The artist's power cord ends in a sprung wire tip that needs a 2 mm cross hole to sit in, and this terminal on a tattoo machine provides it. It stands on a 9 mm solder lug and is held by an M4 screw that reaches 4.1 mm into it; the tip must not foul that screw. A coil's sleeve passes 5.8 mm from the terminal's axis. Current is about 1 A, the cord is plugged in and pulled out daily, and 30,000 are made a year.

Brass C360, turned from bar, gives a good contact and a cheap thread. The body is 6.5 mm across and 8.7 mm long, well inside the 5.8 mm radius that the coil leaves.

I place the 2 mm cord hole 6.5 mm from the lug face. Its near edge is then 1.4 mm beyond the end of the clamping screw, and 1.2 mm of brass remains above it. The M4 thread is 5.4 mm deep and its drill goes to 6.6 mm, so the cord hole crosses the end of the drilled hole and the tip bears on the walls at either side.

A knurled band, 7.2 mm across and 3.8 mm long, lets the fingers hold the post while its screw is tightened. A 0.7 mm groove divides the band. The free end is rounded by 1 mm.

The model, in FreeCAD:

```python
"""Rear post."""

from math import cos, pi, sin

import FreeCAD as App
import Part
from FreeCAD import Vector

M4 = 4
M4_PITCH = 0.7
KNURL_PITCH = 1
KNURL_DEPTH = 0.3
CORD_HOLE = 2
POST_D = 6.5
BAND_D, BAND_L, BAND_GROOVE_Z, BAND_GROOVE_W = 7.2, 3.8, 1.6, 0.7
REAR_POST_L, REAR_CORD_Z, REAR_EDGE = 8.7, 6.5, 1
POST_THREAD, POST_DRILL = 5.4, 6.6


def tube(outside, bore, length):
    return Part.makeCylinder(outside / 2, length).cut(Part.makeCylinder(bore / 2, length))


def tapped(depth, drilled, d=M4, pitch=M4_PITCH):
    """The room of a blind tapped hole: thread, core hole and drill point."""
    core = (d - pitch) / 2
    thread = Part.makeCylinder(d / 2, depth)
    core_hole = Part.makeCylinder(core, drilled)
    point = Part.makeCone(core, 0, 0.6 * core, Vector(0, 0, drilled))
    return thread.multiFuse([core_hole, point]).removeSplitter()


def serrations(d):
    """The section of a straight knurl."""
    teeth = round(pi * d / KNURL_PITCH)
    tooth = ((d / 2, -0.2), (d / 2, 0.2), (d / 2 - KNURL_DEPTH, 0.5))
    return [Vector(r * cos(2 * pi * (k + f) / teeth), r * sin(2 * pi * (k + f) / teeth), 0) for k in range(teeth) for r, f in tooth]


def knurled(d, length):
    points = serrations(d)
    return Part.Face(Part.makePolygon(points + points[:1])).extrude(Vector(0, 0, length))


cord_hole = Part.makeCylinder(CORD_HOLE / 2, 2 * POST_D, Vector(0, -POST_D, REAR_CORD_Z), Vector(0, 1, 0))

post = Part.makeCylinder(POST_D / 2, REAR_POST_L)
top_edges = [e for e in post.Edges if e.BoundBox.ZMin > REAR_POST_L - 0.01]
post = post.makeFillet(REAR_EDGE, top_edges)
post = post.fuse(knurled(BAND_D, BAND_L)).removeSplitter()

groove = tube(2 * BAND_D, POST_D, BAND_GROOVE_W)
groove.translate(Vector(0, 0, BAND_GROOVE_Z))
post = post.cut(groove)
post = post.cut(tapped(POST_THREAD, POST_DRILL))
post = post.cut(cord_hole)

result = post.removeSplitter()
Part.show(result)
```
